Coolant at 20 bar passes from a fixed 4 mm nozzle into a collet that floats 0.5 mm each way along it, and this part holds the 3.8x1.5 O-ring that seals the sliding joint. It sits in a 9 H6 hole, 5.5 mm deep, in the end of the collet's plug, with a 1 mm wide relief at the floor, and must neither leak round the outside nor stand out of the hole. The pressure lies on its inner side and tries to push it out; 2,000 are needed a year.

A press fit both holds and seals, so no second O-ring or thread is needed. The outside is 9.03 js7, which gives 0.013 to 0.038 mm of interference in the hole. The coolant pushes on the ring between 9 and 4 mm with 2 MPa x 51 mm² = 102 N. The loosest fit should hold several times that.

The O-ring lies captive in a groove 6.4 mm across and 2 mm wide. On the 4 mm nozzle that leaves 1.2 mm for the 1.5 mm cord, a squeeze of 20%. The bore is 4.4 mm, which leaves 0.2 mm a side round the nozzle, and a 0.5 mm lead-in at its open end guides the nozzle in. A taper on the outside starts the pressing.

Free-cutting brass C360 suits a piece that is turned, bored, grooved and parted off in one go, and it does not rust.

CAD program (build123d, mm):

```python
"""Seal bush."""

from build123d import *

BREAK = 0.3
SEAL_BUSH_D, SEAL_BUSH_L, SEAL_BUSH_BORE, SEAL_BUSH_LEAD, PRESS_FIT = 9, 5.5, 4.4, 0.5, 0.03
COLLET_GROOVE_D = 6.4
COLLET_GROOVE_W = 2


def turned(*corners, mode=Mode.ADD):
    """Revolves a half section of corners (diameter, z) or (diameter, z, fillet radius)."""
    with BuildSketch() as section:
        with BuildLine():
            Polyline([(d / 2, z) for d, z, *_ in corners], close=True)
        make_face()
        for d, z, radius in (c for c in corners if len(c) == 3):
            fillet(section.vertices().sort_by_distance((d / 2, z))[0], radius)
    revolve(Plane.XZ * section.sketch, Axis.Z, mode=mode)


def square_groove(root_d, open_d, z, width):
    low, high = z - width / 2, z + width / 2
    turned((open_d, low), (root_d, low), (root_d, high), (open_d, high), mode=Mode.SUBTRACT)


outer = SEAL_BUSH_D + PRESS_FIT
with BuildPart() as bush:
    turned((SEAL_BUSH_BORE, 0), (outer - BREAK, 0), (outer, SEAL_BUSH_LEAD), (outer, SEAL_BUSH_L),
           (SEAL_BUSH_BORE + 2 * SEAL_BUSH_LEAD, SEAL_BUSH_L), (SEAL_BUSH_BORE, SEAL_BUSH_L - SEAL_BUSH_LEAD))
    square_groove(COLLET_GROOVE_D, 0, SEAL_BUSH_L / 2, COLLET_GROOVE_W)

result = bush.part
```
